A robot balances on a 250 mm ball. Three of these parts each hold a sprung castor against that ball, so that it stays up when the robot hangs. Six are needed a year.

Distances are from the ball's centre, angles from its equator.

- Support: an arm 30 mm wide, with an inner face of 138 mm radius that ends 1° above the equator. Two parallel M4 screws come through it at 5° up, 18 mm apart.
- Castor: points at the centre from 18° below. Its body is 18 mm; its rim, 22 mm across, lies from 129.5 to 131.5 mm. It moves 2.5 mm outward and 1.7 mm inward.
- Behind it, a sleeve with an M25 × 1.5 thread from 134 to 147 mm sets the spring. A 4 mm lock nut runs on the same thread.
- The castor must stay in when the ball is out.
- Load: 25 N along the castor's axis, 80 N in a knock.

The part has to turn a corner, from screws above the equator to a castor below it. I keep one outline through the full 30 mm width, so it is milled from 6061 lying on its side; only the castor's seat and the screw holes need an angle plate.

The tongue fills 130 to 138 mm. Its 8 mm give the M4 screws two diameters of thread. The boss runs from 127.4 to 141 mm along the castor's axis. Its outer face leaves 6 mm of the sleeve's thread free for the 4 mm nut, and the sleeve still has 7 mm of engagement. The M25 thread leaves 2.5 mm of wall at each side.

At the inner end the hole narrows to 20 mm, which leaves a lip that catches 1 mm of the 22 mm rim. The lip stands 1.8 mm inside the rim, more than the 1.7 mm of travel, so the spring always bears on the ball and not on the lip. The ball can push the castor 2.5 mm outward. With an 18 mm hole and the nose at 126 mm, it would strike the hole's edge 1.2 mm before the rim met the sleeve. At the edge of a 20 mm hole, ball and rim are 4.9 mm apart and the travel both ways takes 4.2 mm, which leaves 0.7 mm: 0.3 mm for the lip, from 127.4 to 127.7 mm, 0.3 mm between it and the ball at one end of the travel, and 0.1 mm between it and the rim at the other.

The ball doesn't always come along the axis. Knocked while the robot hangs, it can drop straight down, by 9 mm before the three rims meet their sleeves. It then reaches 127.8 mm at the hole's lower edge, 0.4 mm too far for a lip there. So the nose slopes back below the castor's axis, to 129 mm at its lower end, and only the upper half of the hole has the full lip. In such a drop the ball clears the shoe by 0.3 mm or more; if it drives two castors out at once, 0.1 mm is left beside the hole. About 4 mm of lip can carry the spring's 25 N without folding, and the upper half has 34 mm.

These sums leave out how much deeper the castor sinks into the ball's polyurethane in a knock, so the hole's edge is chamfered by 0.15 mm and rounded with emery, and the first shoe must be tried with 80 N on its castor to see that the ball stays clear by more than 0.2 mm, since two castors driven out at once leave that much less room.

The model, in CadQuery:

```python
"""Retainer shoe."""

import math
import cadquery as cq


def polar(r, angle):
    return r * math.cos(math.radians(angle)), r * math.sin(math.radians(angle))


RETAINER_IN = 138
RETAINER_W = 30
BOLT_D = 4
BOLT_RISE = 5
SHOE_IN = 130
SHOE_TOP = 7.5
SUPPORT_DROP = 18
SHOE_NOSE = 127.4  # clears the ball by 0.3 when the castor is 2.5 out
SHOE_HEEL = 129  # the nose slopes back to here below the axis, for a ball that drops straight down
SHOE_LIP = 127.7
SHOE_FACE = 141
SHOE_HOLE = 20  # the castor's 22 mm rim can't pass it
SHOE_EDGE = 0.15  # chamfer toward the ball, rounded with emery
ADJUSTER_R = 12.5
ADJUSTER_PITCH = 1.5

c, s = polar(1, SUPPORT_DROP)
boss = [
    (r * c + side * RETAINER_W / 2 * s, side * RETAINER_W / 2 * c - r * s)
    for r, side in ((SHOE_FACE, 1), (SHOE_FACE, -1), (SHOE_HEEL, -1), (SHOE_NOSE, 0), (SHOE_NOSE, 1))
]
shoe = (
    cq.Workplane("XZ")
    .moveTo(*polar(RETAINER_IN, SHOE_TOP))
    .threePointArc(polar(RETAINER_IN, SHOE_TOP / 2), (RETAINER_IN, 0))
    .lineTo(*boss[0])
    .lineTo(*boss[1])
    .lineTo(*boss[2])
    .lineTo(*boss[3])
    .lineTo(*boss[4])
    .lineTo(SHOE_IN, 0)
    .threePointArc(polar(SHOE_IN, SHOE_TOP / 2), polar(SHOE_IN, SHOE_TOP))
    .close()
    .extrude(RETAINER_W / 2, both=True)
)

# tapped holes for the bolts, 1 mm clear at both ends
x, z = polar(RETAINER_IN + 1, BOLT_RISE)
bolts = (
    cq.Workplane(cq.Plane(origin=(x, 0, z), xDir=(0, 1, 0), normal=(x, 0, z)))
    .pushPoints([(-9, 0), (9, 0)])
    .circle(BOLT_D / 2)
    .extrude(-(RETAINER_IN - SHOE_IN + 2))
)

# bore for the castor and its adjuster thread, drawn along Z and tilted onto the support axis
thread_end = SHOE_LIP + 2 * ADJUSTER_PITCH
bore = (
    cq.Workplane("XZ")
    .polyline([
        (0, SHOE_NOSE - 0.05),
        (SHOE_HOLE / 2 + SHOE_EDGE, SHOE_NOSE - 0.05),
        (SHOE_HOLE / 2 + SHOE_EDGE, SHOE_NOSE),
        (SHOE_HOLE / 2, SHOE_NOSE + SHOE_EDGE),
        (SHOE_HOLE / 2, SHOE_LIP),
        (ADJUSTER_R - ADJUSTER_PITCH / 2, SHOE_LIP),
        (ADJUSTER_R - ADJUSTER_PITCH / 2, thread_end),
        (ADJUSTER_R, thread_end),
        (ADJUSTER_R, SHOE_FACE + 0.05),
        (0, SHOE_FACE + 0.05),
    ])
    .close()
    .revolve(360, (0, 0, 0), (0, 1, 0))
    .rotate((0, 0, 0), (0, 1, 0), 90 + SUPPORT_DROP)
)

result = shoe.cut(bolts).cut(bore)
```
